- Housing over the blade of a slope mower; it also carries engine and alternator, and is raised and lowered as a whole.
- Datum: blade axis and the deck's top face.
- Blade: 530 mm swing, underside at z -102. Stones must stay in; tall grass enters at the front.
- Engine on top: three M8 on a 203 mm circle at 60, 180 and 300 degrees, seal boss 56 mm across.
- Alternator: pulley 82 mm across, lowered through at x -222; two M8 bolts at y ±95 slide from x -242 to -202.
- Belt guard: four M6 at x -170 and -85, y ±78.
- Engine plate: 400 × 230 × 6.35 mm, from x -300 to 100, welded under the top to stiffen it. It has the same openings, but the belt guard's M6 are tapped in it and only pass through the deck.
- Lifting lugs, 6.35 mm thick, at x 133 and -208, y ±266.5.
- Chain curtain: four M6 through the front, z -16, y ±86.9 and ±260.6.
- Chassis ribs either side are 601 mm apart.
- 50 kg in all, 3 g on kerbs. Wet grass. 800 a year.

A tray folded from one 3.42 mm sheet of S235 gives top and four walls without long welds. It is 592 mm wide, which leaves 4.6 mm to the ribs on each side, and 730 mm long.

The rear and side walls are 115 mm deep and reach 13 mm below the blade, to stop stones. The front wall is cut to a 31 mm lip, just enough to bolt the chain curtain to, and the skirts' front corners are rounded to 40 mm.

Slots of 24.3 × 6.65 mm place the lugs before welding. The alternator has an 88 mm opening and two slots with 40 mm of travel, for tensioning its belt. The folded corners need bend reliefs of 8 mm radius. Left open, each of the four would let a 9 mm stone out, which the brief forbids, so a three-sided patch of 3 mm steel is welded over the outside of each corner: 22 mm of 25 × 25 × 3 mm angle under a 25 mm square. It laps the sheet by 10 mm beyond the relief, and the weld runs all round, also where the patch stands up to 2.8 mm off the rounded bends. Over the patches the deck is 598 mm wide and 736 mm long; they stay over 100 mm ahead of or behind the ribs at every height of cut. The alternator's slots are 9 mm wide and open on both sides of its bolts, so they let out stones almost as big. The designer of the alternator posts is asked for a steel strip of 100 × 25 × 3 mm, welded round the foot of each post and flush with its end, to cover them: it reaches 50 mm either way, and the slot's far end is at most 44.5 mm from the bolt. The deck's top is flat and free for it from x -292 to -152. Until the posts have their strips, the slots let stones out and the mower must not run.

The model, in CadQuery:

```python
"""Deck. Origin on the top face, on the blade's axis."""

import math
import cadquery as cq

SIDES = (-1, 1)  # right, left
PLATE = 3.42
LINK = 6.35
PATCH, PATCH_LEG = 3, 25  # thickness and outer length of the corner patches
M6_CLEAR = 6.6
M8_CLEAR = 9
FRONT_PIVOT = (291, 267)
REAR_PIVOT = (-50, 267)
DECK_ARM = (150, -99)
BUSH_WALL = 1
PLAY = 1.5
BELL_CRANK_Y = 278.5
LUG_Y = BELL_CRANK_Y - LINK - BUSH_WALL - PLAY - LINK / 2
LUG_TAB = 24
LUG_TAB_PLAY = 0.3
DECK_TOP, DECK_HALF, DECK_FRONT, DECK_REAR, SKIRT_Z, LIP_Z = 220, 296, 408, -322, 105, 189
ENGINE_X, ENGINE_BOLT_CIRCLE = 10, 203
ENGINE_BOLTS = [(ENGINE_BOLT_CIRCLE / 2 * math.cos(math.radians(a)), ENGINE_BOLT_CIRCLE / 2 * math.sin(math.radians(a))) for a in (60, 180, 300)]
BELT_CENTRES = 220
SLACK_OFF, TAKE_UP = 18, 22  # the alternator's travel either way, ISO 155
POST_Y = 95
GUARD_BOLTS = [(x, s * 78) for x in (-170, -85) for s in SIDES]  # from the engine's axis
CHAIN_SPACING = 19.3
LIP_BOLT_Z = 204
LIP_BOLTS = [k * CHAIN_SPACING for k in (-13.5, -4.5, 4.5, 13.5)]
RELIEF, SEAM = 8, 0.25  # radius of the corners' bend reliefs, setback of the open seams


def tip(arm, pivot=(0, 0), turn=0):
    """The end of a crank arm in x and z."""
    angle = math.radians(arm[1] + turn)
    return pivot[0] + arm[0] * math.sin(angle), pivot[1] + arm[0] * math.cos(angle)


def block(x, y, z):
    """A box between pairs of coordinates."""
    return cq.Workplane("XY").box(x[1] - x[0], y[1] - y[0], z[1] - z[0], centered=False).translate((x[0], y[0], z[0]))


def bend(length):
    """A quarter turn of sheet about the y axis, from +z to +x."""
    r, c = PLATE, math.sqrt(0.5)
    return (
        cq.Workplane("XZ")
        .moveTo(0, r)
        .lineTo(0, 2 * r)
        .threePointArc((2 * r * c, 2 * r * c), (2 * r, 0))
        .lineTo(r, 0)
        .threePointArc((r * c, r * c), (0, r))
        .close()
        .extrude(length / 2, both=True)
    )


front, rear, half = DECK_FRONT - ENGINE_X - PLATE, DECK_REAR - ENGINE_X + PLATE, DECK_HALF - PLATE
middle = (front + rear) / 2
skirt, lip = SKIRT_Z - DECK_TOP, LIP_Z - DECK_TOP

# Flat panels, set back from the bends and relieved at the corners
top = block((rear + PLATE, front - PLATE), (PLATE - half, half - PLATE), (-PLATE, 0)).cut(
    cq.Workplane("XY", origin=(middle, 0, 0)).rarray(front - rear, 2 * half, 2, 2).circle(RELIEF).extrude(-PLATE)
)
# a short lip in front; the rear wall reaches below the blade
end_reliefs = cq.Workplane("YZ").pushPoints([(s * half, -PLATE) for s in SIDES]).circle(RELIEF).extrude(DECK_FRONT, both=True)
front_wall = block((front, front + PLATE), (SEAM - half, half - SEAM), (lip, -2 * PLATE)).cut(end_reliefs)
rear_wall = block((rear - PLATE, rear), (SEAM - half, half - SEAM), (skirt, -2 * PLATE)).cut(end_reliefs)
# round corners in front
side_reliefs = cq.Workplane("XZ").pushPoints([(x, -PLATE) for x in (rear, front)]).circle(RELIEF).extrude(DECK_FRONT, both=True)
side_wall = (
    block((rear + SEAM, front - SEAM), (half, DECK_HALF), (skirt, -2 * PLATE))
    .edges(">X and <Z")
    .fillet(40)
    .cut(side_reliefs)
)

deck = top.union(front_wall).union(rear_wall).union(side_wall).union(side_wall.mirror("XZ"))
bend_setback = math.sqrt(RELIEF**2 - PLATE**2)
for angle, length, x, y in (
    (0, 2 * half, front - PLATE, 0),
    (90, front - rear, middle, half - PLATE),
    (180, 2 * half, rear + PLATE, 0),
    (270, front - rear, middle, PLATE - half),
):
    deck = deck.union(bend(length - 2 * bend_setback).rotate((0, 0, 0), (0, 0, 1), angle).translate((x, y, -2 * PLATE)))

# three-sided, welded over the corners to keep stones in
patches = (
    cq.Workplane("XY", origin=(middle, 0, PATCH - PATCH_LEG / 2))
    .rarray(front - rear + 2 * (PLATE + PATCH) - PATCH_LEG, 2 * (DECK_HALF + PATCH) - PATCH_LEG, 2, 2)
    .box(PATCH_LEG, PATCH_LEG, PATCH_LEG)
    .cut(block((rear - PLATE, front + PLATE), (-DECK_HALF, DECK_HALF), (skirt, 0)))
)
# The patches close the corners' bend reliefs
deck = deck.union(patches)

alternator_x = -BELT_CENTRES - (TAKE_UP - SLACK_OFF) / 2
openings = (
    cq.Workplane("XY")
    .circle(32)
    .pushPoints(ENGINE_BOLTS)
    .circle(M8_CLEAR / 2 + 0.25)
    .pushPoints(GUARD_BOLTS)
    .circle(8 / 2)
    .pushPoints([(alternator_x, 0)])
    .circle(44)  # passes the alternator's pulley
    .pushPoints([(alternator_x, s * POST_Y) for s in SIDES])
    .slot2D(SLACK_OFF + TAKE_UP + M8_CLEAR, M8_CLEAR)  # the alternator slides here to tension the belt
    .pushPoints([(tip(DECK_ARM, p)[0] - ENGINE_X, s * LUG_Y) for p in (FRONT_PIVOT, REAR_PIVOT) for s in SIDES])
    .rect(LUG_TAB + LUG_TAB_PLAY, LINK + LUG_TAB_PLAY)  # these slots place the lugs
    .extrude(-PLATE)
)
lip_holes = (
    cq.Workplane("YZ", origin=(front, 0, LIP_BOLT_Z - DECK_TOP))
    .pushPoints([(y, 0) for y in LIP_BOLTS])
    .circle(M6_CLEAR / 2)
    .extrude(PLATE)
)

result = deck.cut(openings).cut(lip_holes)
```
